Four microphones on one circuit board listen through 6 mm ports in a robot's face, and the part wanted here carries the board behind the 4 mm wall and leads the sound to each capsule. From the middle of the row on the face's outside, with z inward, the ports and capsules are 38.5 mm apart; each capsule is 6 mm across and stands 2.7 mm off the board, which measures 136 × 13 mm and is held by two 2.2 mm tapping screws at x ±38.5, reaching 4.9 mm past it. A display bracket ends 23 mm above the row, and the wall starts to curve about 18 mm below it. 100 robots a year.

Each microphone should hear its own port and little of the noise inside the head. A solid bar does this better than a frame: it closes off the space round every capsule and leaves one short passage to the port.

The bar is 140 × 15 × 7 mm, just larger than the board, and fits the flat strip of wall. It is bonded there with a 0.1 mm line, so no screw shows on the face. Printing in PA12 forms the stepped holes at once, and 100 pieces wouldn't repay a mould.

Each passage is 5 mm wide and opens into a pocket 6.6 mm across and 3 mm deep, which takes the capsule with 0.3 mm of room all round and lets the board lie flat. The screws' 1.7 mm pilot holes fall midway between capsules. They are 5.8 mm deep in the 7 mm bar, so they don't break through to the bonded face.

The model, in CadQuery:

```python
"""Microphone holder."""

import cadquery as cq

GLUE = 0.1  # least bond line against the moulded shells
WALL = 4
MIC_PITCH = 38.5
MICS = 4
MIC_BAR, MIC_CAN_D, MIC_CAN_H, MIC_SCREW_U = (140, 15, 7), 6, 2.7, 38.5

seat = WALL + GLUE
holder = (
    cq.Workplane("XY", origin=(0, 0, seat))
    .box(*MIC_BAR, centered=(True, True, False))
    .edges("|Z")
    .fillet(4)
    .faces(">Z")
    .workplane()
    .rarray(MIC_PITCH, 1, MICS, 1)  # a sound passage and a pocket for each capsule
    .cboreHole(MIC_CAN_D - 1, MIC_CAN_D + 0.6, MIC_CAN_H + 0.3)
    .faces(">Z")
    .workplane()
    .rarray(2 * MIC_SCREW_U, 1, 2, 1)
    .hole(1.7, 5.8)
)

result = holder
```
